- Keeps drips from a paint dispenser's tint wheel off the computer and gearmotor in its base.
- Datum: x from the machine's middle, y rearward from the rear face of a 2 mm steel upright, z from the top edge of the base's rear wall.
- Units to cover: x -167 to 204, y 0 to 62, tops 31 mm below the datum. Cables run 6 to 18 mm below it.
- The rear wall's outer face is at y = 72. Water must fall outside it. A plastic cover begins 6 mm further back.
- The upright has metal to fasten to at z = 18, from x = -160 to 40. Further right it has a window.
- A vertical brace stands at x = -172.
- Load: drips and its own weight. Waterborne paint.
- 300 a year.

One sheet with one bend does this: a flange on the upright and a roof that sheds to the rear. I cut it by laser from 1.5 mm aluminium 5052 and fold it on the brake; it needs no paint indoors.

The roof runs from x = -170 to 208, so it covers both units and stops 2 mm short of the brace. It falls 5°, or 6.6 mm over its 76 mm depth, and ends 4 mm outside the rear wall, 2 mm short of the cover. Where it crosses the wall, its underside is still 3.7 mm above the edge.

The flange stands up 16 mm, so the bend is the roof's highest line and the cables below stay free. Three 4.1 mm rivet holes lie where the upright has metal. Right of x = 40 the roof hangs free, stiffened by the flange. The joint isn't sealed: a film of water creeping down the upright could get behind the flange.

The part in CadQuery (millimetres):

```python
"""Drip roof.

Drawn with y from the base's front and z from the wheel's axis: the brief's datum lies at y = 518, z = -360.
"""

import math
import cadquery as cq

SHEET = 1.5
PLATE = 2
RIVET_HOLE = 4.1
BASE_D = 590
ROOF_XS, ROOF_Z, ROOF_FALL, ROOF_EAVE = (-170, 208), -350, 5, 4  # over computer and gearmotor; it falls so many degrees and drips outside the rear wall
PLACES = 4
PLACE_PITCH = 100
FIRST_Y = 135
WHEEL_Y = FIRST_Y + (PLACES - 1) * PLACE_PITCH / 2
UPRIGHT_Y = 52
REAR_WEB = 2 * WHEEL_Y - UPRIGHT_Y - PLATE  # the rear upright's front face
ROOF_RIVETS = [(x, ROOF_Z + 8) for x in (-160, -10, 40)]

face, eave = REAR_WEB + PLATE, BASE_D + ROOF_EAVE
fall = math.radians(ROOF_FALL)
eave_z = ROOF_Z - (eave - face) * math.tan(fall)
middle = sum(ROOF_XS) / 2

# the bend's corners in y and z, before rounding
outside = (face, ROOF_Z)
inside = (face + SHEET, ROOF_Z + SHEET * math.cos(fall) / (1 + math.sin(fall)))

result = (
    cq.Workplane("YZ", origin=(ROOF_XS[0], 0, 0))
    .polyline([
        (face, ROOF_Z + 16),
        outside,
        (eave, eave_z),
        (eave + SHEET * math.sin(fall), eave_z + SHEET * math.cos(fall)),
        inside,
        (face + SHEET, ROOF_Z + 16),
    ])
    .close()
    .extrude(ROOF_XS[1] - ROOF_XS[0])
    .edges(cq.selectors.NearestToPointSelector((middle, *inside)))
    .fillet(SHEET)
    .edges(cq.selectors.NearestToPointSelector((middle, *outside)))
    .fillet(2 * SHEET)
)

rivet_holes = (
    cq.Workplane("XZ", origin=(0, face + SHEET + 1, 0))
    .pushPoints(ROOF_RIVETS)
    .circle(RIVET_HOLE / 2)
    .extrude(8 + 1)
)
result = result.cut(rivet_holes)
```
